Job: pass the lifting force of one link into the underside of a robot's lifting carrier, a 12 mm S355 plate. There are four such points on each robot, so 800 a year.

The link is a pair of straps, one on each side of your part, with 24 mm between them. They turn on a 20 mm pin whose axis is 25 mm below the plate's underside. The straps' eyes have a radius of 18 mm. The link pushes upward, and leans no more than 2 degrees either way during the stroke.

With the heaviest load off centre, one point takes 4.5 kN. The pin turns slowly, a few degrees each lift, and nobody will grease it. All four pin axes must line up truly once the carrier is finished, or the links will fight each other.

An ungreased pin wants lined bushes, and these settle the thickness. Two flanged composite bushes go in from opposite faces. Their 1.5 mm flanges and 0.5 mm of play at each side leave 24 − 3 − 1 = 20 mm for the plate. At 4.5 kN the bushes see 4,500/(20 x 20) = 11 MPa, which is light for slow turning.

The lug is laser-cut from 20 mm S355, the same steel as the carrier, and welded to it. Its top is 60 mm wide for a long weld, and it tapers down to a rounded foot round the pin. The force is almost pure compression between pin and carrier, so 8.5 mm of metal below the bore is enough.

Welding will pull the lugs slightly, and a reamer would only follow the holes to where they were pulled. The laser therefore cuts the holes at 20 mm, which leaves 1.5 mm all round. After welding they are bored to 23 mm, all four in their final places and in one setting.

CAD program (build123d, mm):

```python
"""Carrier lug, with its bore as finished after welding. The pin's axis is Z, and the top edge, toward +Y, meets the carrier's underside."""

import math
from build123d import *

def sin(degrees):
    return math.sin(math.radians(degrees))


def cos(degrees):
    return math.cos(math.radians(degrees))


def tan(degrees):
    return math.tan(math.radians(degrees))


def polar(radius, angles, x=0, y=0):
    return [(x + radius * cos(a), y + radius * sin(a)) for a in angles]


LEAD = 0.5  # lead-in chamfers
LEVER_T = 20
ARM = 60
SWING = 30
LINK = 120
SHAFT_Z = 120
LUG_X = 160
SHAFTS_X = [s * LUG_X - ARM * (1 + cos(SWING)) / 2 for s in (1, -1)]  # front, rear
ARM_ANGLE = -SWING
PIN_BORE = 23
CARRIER_Z = 235
ARM_PINS = [polar(ARM, [ARM_ANGLE], x, SHAFT_Z)[0] for x in SHAFTS_X]
LINK_ANGLE = math.degrees(math.acos((LUG_X - ARM_PINS[0][0]) / LINK))
LUG_PINS = [polar(LINK, [LINK_ANGLE], *p)[0] for p in ARM_PINS]


def rounded(points):
    """A face from its corners; a third number rounds that corner."""
    spots, ends = [Vector(*p[:2]) for p in points], []
    for k, (p, here) in enumerate(zip(points, spots)):
        back, on = (spots[k - 1] - here).normalized(), (spots[(k + 1) % len(spots)] - here).normalized()
        radius, half = p[2] if len(p) > 2 else 0, back.get_angle(on) / 2
        leg = radius / tan(half)
        ends.append((here + back * leg, radius and here + (back + on).normalized() * (radius / sin(half) - radius), here + on * leg))
    arcs = [Edge.make_three_point_arc(*e) for e in ends if e[1]]
    lines = [Edge.make_line(a[2], b[0]) for a, b in zip(ends, ends[1:] + ends[:1]) if (a[2] - b[0]).length > 1e-6]
    face = Face(Wire(arcs + lines))
    return face if face.normal_at().Z > 0 else -face


def mouths(part, *diameters):
    return [e for e in part.edges().filter_by(GeomType.CIRCLE) if e.is_closed and any(abs(2 * e.radius - d) < 1e-4 for d in diameters)]


def drill(points, d):
    """Round holes in the open sketch."""
    with Locations(*points):
        Circle(d / 2, mode=Mode.SUBTRACT)


rise = CARRIER_Z - LUG_PINS[0][1]
with BuildPart() as lug:
    with BuildSketch():
        add(rounded([(-30, rise), (-17, -20, 16), (17, -20, 16), (30, rise)]))
        drill([(0, 0)], PIN_BORE)
    extrude(amount=LEVER_T)
    chamfer(mouths(lug.part, PIN_BORE), LEAD)

result = lug.part
```
